- Holds six detachable 9 g legs upright on a robot's deck, three a side, for its arm to take and return.
- Datum: centreline x = 0, middle axle y = 0, nose at -y. The arm turns about (0, 110).
- Each leg has a T-head 18.6 mm wide, 10 high and 4.2 thick, with a flush 6.35 mm magnet in its face. Behind it come a neck 8 wide and 4.7 long and a leg 11 wide.
- The hand grips 14.4 mm out from the head's face and 7 mm aside. It needs that face turned 35° to the arm's reach, with the leg pointing outward and forward.
- The hand may land 1.5 mm off, and its wrist passes low outside and behind (±40, -26).
- Deck: 135 mm wide, free from y = -116 to 41; a service opening over the electronics, x = ±41 and y = -95 to 8, which the store covers; M3 fixings at (±61, 0) and (±60, -50); button heads 1.65 mm high at (±49, -90).
- Five a year, indoors.

Six T-shaped cradles stand on one 2 mm floor, printed in PLA with the floor down, so every slot opens upward. The grips lie 168, 180 and 208 mm from the arm's axis, at 17°, 7° and 13° to each side. Every cradle is turned 35° to that reach, so one hand pose suits all six.

A cradle is 8.8 mm high. Its pocket is 19.1 x 4.6 mm for the head, with an 8.5 mm slot for the neck. A 1.6 mm funnel round the mouth catches a head that lands 1.5 mm off. A 3.175 mm magnet behind the head's middle attracts the leg's own magnet.

Side rails 9.5 mm high and a 5 mm rim stiffen the tray. Both are cut down to the floor outside and behind (±40, -26), where the wrist passes. The two rearmost cradles keep out of that way too: their rear corners end 0.9 mm in front of y = -26. With the grips at 164 mm and 18° they would stand 3.5 mm into it, 8.8 mm above the floor. The front rim has gaps for the front legs' arcs. Holes of 6.4 mm let the deck's two front screw heads sit within the floor's thickness.

The part in FreeCAD (millimetres):

```python
"""Leg store. Six T-shaped cradles hold the legs upright, each on a small magnet. The arm empties them from the rear to the front."""

import FreeCAD as App
import Part
from FreeCAD import Vector

AXLE_Y = 90  # front and rear axle, from the middle one
WHEEL_FACE_X = 115
DRUM_FACE_X = 130  # the middle legs run 4 mm outside the corner legs
WHEEL_L = 23
DRUM_L = 15
SPACER_T = 6
PLATE_T = 4
SPIGOT_H = 4.6
SLOT_W = 8.5
HEAD_W = 18.6
HEAD_T = 4.2
NECK_L = 4.7
HEAD_PLAY = 0.25
ROOT_H = 10
STORE_MAGNET_D = 3.175
ROOT_Z = HEAD_T + NECK_L
HALF_W = 67.5
FRONT_COLUMN = (60, -50)
CORNER_MOUNT_T = 12
MIDDLE_MOUNT_T = 23
MOUNT_SCREW_INSET = 6
STORE_Y, STORE_H, STORE_T, STORE_LIP, STORE_RIM_H = (-103, 14), 9.5, 2, 4.5, 5
STORE_FIN_X, STORE_FIN = 61.5, (1.2, 6, 7)
WRIST_WAY = (40, -26)  # outside and behind this corner the store is flat, where the wrist passes to a front hub; the rearmost cradles end in front of it
FRONT_LEG_WAY = (34, 55)  # gaps in the front rim for the arcs of the front pair
CRADLES, CRADLE_H, CRADLE_FUNNEL = [(168, 17), (180, 7), (208, 13)], 8.8, 1.6  # reach and bearing of each left leg's grip from the arm's axis
CRADLE_TURN, CRADLE_OFFSET = 35, (-14.4, 7)  # the hand meets a stored leg as it meets one on a hub
XL_BACK = -27
ARM_Y = 110
M3_CLEAR = 3.4
M3_HEAD_CLEAR = 6.4
WHEEL_HORN_X = WHEEL_FACE_X - PLATE_T - WHEEL_L - SPACER_T
DRUM_HORN_X = DRUM_FACE_X - PLATE_T - DRUM_L - SPACER_T
CORNER_SCREW_X = WHEEL_HORN_X + XL_BACK - CORNER_MOUNT_T + MOUNT_SCREW_INSET
MIDDLE_SCREW_X = DRUM_HORN_X + XL_BACK - MIDDLE_MOUNT_T + MOUNT_SCREW_INSET


def both_sides(*points):
    return [(side * x, y) for x, y in points for side in (1, -1)]


def place(x, y, angle):
    return App.Placement(Vector(x, y, 0), App.Rotation(Vector(0, 0, 1), angle))


def prism(points, direction):
    return Part.Face(Part.makePolygon(points + points[:1])).extrude(direction)


def with_mirrored(shape):
    return [shape, shape.mirror(Vector(0, 0, 0), Vector(1, 0, 0))]


MOUNT_CENTRES = both_sides((CORNER_SCREW_X, -AXLE_Y), (MIDDLE_SCREW_X, 0), (CORNER_SCREW_X, AXLE_Y))
STORE_SCREWS = MOUNT_CENTRES[2:4] + both_sides(FRONT_COLUMN)


def cradle_places(side):
    """In a cradle's frame the leg's head lies on x = 0 and the leg stands out to +x."""
    return [place(0, ARM_Y, side * bearing) * place(0, -reach, -side * CRADLE_TURN)
            * place(side * CRADLE_OFFSET[0], CRADLE_OFFSET[1], 90 - 90 * side) for reach, bearing in CRADLES]


length = STORE_Y[1] - STORE_Y[0]

back, front = -STORE_MAGNET_D, ROOT_Z - 0.4
outer, head, slot = HEAD_W / 2 + 3, HEAD_W / 2 + HEAD_PLAY, SLOT_W / 2
outline = [(back, -outer), (front, -outer), (front, -slot), (SPIGOT_H, -slot), (SPIGOT_H, -head), (0, -head),
           (0, head), (SPIGOT_H, head), (SPIGOT_H, slot), (front, slot), (front, outer), (back, outer)]
cradle = prism([Vector(x, y, STORE_T) for x, y in outline], Vector(0, 0, CRADLE_H))
mouth = [e for e in cradle.Edges if e.BoundBox.ZMin > STORE_T + CRADLE_H - 0.01
         and e.CenterOfMass.x > -1 and abs(e.CenterOfMass.y) < HEAD_W / 2 + 1]
cradle = cradle.makeChamfer(CRADLE_FUNNEL, mouth)
cradle = cradle.cut(Part.makeCylinder(STORE_MAGNET_D / 2 + 0.08, STORE_MAGNET_D,
                                      Vector(-STORE_MAGNET_D, 0, STORE_T + ROOT_H / 2), Vector(1, 0, 0)))

store = Part.makeBox(2 * HALF_W, length, STORE_RIM_H, Vector(-HALF_W, STORE_Y[0], 0))
store = store.cut(Part.makeBox(2 * (HALF_W - STORE_T), length - 2 * STORE_T, STORE_RIM_H,
                               Vector(-HALF_W + STORE_T, STORE_Y[0] + STORE_T, STORE_T)))

# side rails; the lip's underside is sloped
rail = prism([Vector(x, STORE_Y[0], z) for x, z in [
    (HALF_W, 0), (HALF_W, STORE_H), (HALF_W - STORE_LIP, STORE_H), (HALF_W - STORE_LIP, STORE_H - 0.8),
    (HALF_W - STORE_T, STORE_H - 0.8 - STORE_LIP + STORE_T), (HALF_W - STORE_T, 0)]], Vector(0, length, 0))
fins = [Part.makeBox(*STORE_FIN, Vector(x - STORE_FIN[0] / 2, y, 0)) for x, y in both_sides((STORE_FIN_X, STORE_Y[0]))]
store = store.multiFuse(with_mirrored(rail) + fins).removeSplitter()

wrist_way = Part.makeBox(HALF_W, length, STORE_H, Vector(WRIST_WAY[0], WRIST_WAY[1], STORE_T))
leg_way = Part.makeBox(FRONT_LEG_WAY[1] - FRONT_LEG_WAY[0], 2 * STORE_T, STORE_H,
                       Vector(FRONT_LEG_WAY[0], STORE_Y[0], STORE_T))
for way in with_mirrored(wrist_way) + with_mirrored(leg_way):
    store = store.cut(way)

cradles = [cradle.transformed(p.toMatrix()) for p in cradle_places(1) + cradle_places(-1)]
store = store.multiFuse(cradles).removeSplitter()

for x, y in STORE_SCREWS:
    store = store.cut(Part.makeCylinder(M3_CLEAR / 2, STORE_T, Vector(x, y, 0)))
    store = store.cut(Part.makeCylinder(M3_HEAD_CLEAR / 2, STORE_H, Vector(x, y, STORE_T)))
for x, y in MOUNT_CENTRES[:2]:  # the heads of the deck's front screws lie below the floor's face
    store = store.cut(Part.makeCylinder(M3_HEAD_CLEAR / 2, STORE_H, Vector(x, y, 0)))

result = store.removeSplitter()
Part.show(result)
```
